A hand-turned worm must neither rattle endwise nor bind. This part carries its far end and sets the end play. Distances run outward from the worm's end shoulder.

- Worm: stainless steel; shoulder 7.2 mm across, then a journal 4.97 mm across and 6 mm long.
- Holder: an aluminium block, 3 to 9 mm out, with an M8 × 0.75 thread through it.
- Lock nut: M8 × 0.75, 4 mm thick, against the block's outer face.
- End play of 0.01 to 0.03 mm, set by the fitter from outside with a screwdriver and then locked.
- Thrust: 325 N at worst, when the knob is forced against the end of travel; otherwise under 20 N.
- Slow turning by hand, with a little grease about once a year.
- 1,000 a year.

Setting hundredths of a millimetre at the bench calls for a screw, so the bush is threaded M8 × 0.75 from end to end. The fitter screws it home and backs it off about 10°, which opens 0.75 × 10 / 360 = 0.02 mm.

Its mouth is the thrust face. Between the 5 mm bore and the chamfer at 7 mm there are 18.8 mm², so the worst push gives 325 / 18.8 = 17 MPa. Phosphor bronze carries that against stainless steel with little grease.

The bore is reamed 7 mm deep, so the 6 mm journal never touches bottom and all thrust stays on the mouth. Thread, bore and face are turned in one chucking, which keeps the face square to the journal.

At 14.5 mm long the bush ends 1.5 mm beyond the lock nut. That is the depth of the screwdriver slot, so the slot stays open while the nut is tightened.

CAD program (CadQuery, mm):

```python
"""Thrust bush."""

import cadquery as cq

EDGE = 0.5
JOURNAL_D = 5
THRUST_D, THRUST_L, THRUST_BORE_L, THRUST_SLOT = 8, 14.5, 7, 1.5

bush = (  # its mouth takes the thrust
    cq.Workplane("XY")
    .circle(THRUST_D / 2)
    .extrude(THRUST_L)
    .faces("<Z or >Z")
    .edges()
    .chamfer(EDGE)
    .faces("<Z")
    .workplane(origin=(0, 0, 0))
    .hole(JOURNAL_D, THRUST_BORE_L)
    .faces("<Z")
    .workplane(origin=(0, 0, 0))
    .hole(JOURNAL_D - 0.2, THRUST_BORE_L + 0.5)
    .faces(">Z")
    .workplane(origin=(0, 0, THRUST_L))
    .rect(2 * THRUST_D, THRUST_SLOT)
    .cutBlind(-THRUST_SLOT)
)

result = bush
```
